A 48 kg greeting robot that is pushed from behind tips forward onto a ball roller under its nose. This part carries the roller below the chassis.

- The chassis underside is 100 mm above the floor. The plate is 7.94 mm thick and has a 9 mm hole for M8 at the roller's place.
- The roller has an M8 stem 15 mm long. From its seat to the ball's lowest point it measures 47 mm.
- At rest the ball hangs 22 mm above the floor.
- Load when it lands: the robot's whole weight, 470 N upward, with 50 N sideways at the ball.
- Dry indoor use.
- 50 a year.

The length follows from the heights: 100 − 47 − 22 = 31 mm. A piece of round aluminium bar, sawn and tapped M8 right through, does the rest. One thread serves both ends. An M8 x 20 screw through the chassis reaches 12 mm in and the roller's stem 15 mm, so 4 mm stays free between them.

I take 19.05 mm bar. In compression it has 235 mm² left round the thread, so 470 N gives 2 MPa. The diameter matters more for the side load: 50 N acts 78 mm below the chassis and tries to tip the post with 3.9 N m. The end face has a section modulus of 658 mm³, so this pulls at its edge with 5.9 MPa. Over 235 mm², about 1.4 kN of screw tension keeps the end face shut, which an M8 screw gives easily. The ends stay square as sawn, and there are no flats or steps to machine.

CAD program (FreeCAD, mm):

```python
"""Roller post."""

import FreeCAD as App
import Part
from FreeCAD import Vector

CHASSIS_Z = 100
GROUND_CLEARANCE = 22
PILLAR_D = 19.05
ROLLER_H = 47  # from the seat to the ball's lowest point

ROLLER_POST_L = CHASSIS_Z - ROLLER_H - GROUND_CLEARANCE

leg = Part.makeCylinder(PILLAR_D / 2, ROLLER_POST_L)
hole = Part.makeCylinder(8 / 2, ROLLER_POST_L + 2, Vector(0, 0, -1))

result = leg.cut(hole)
Part.show(result)
```
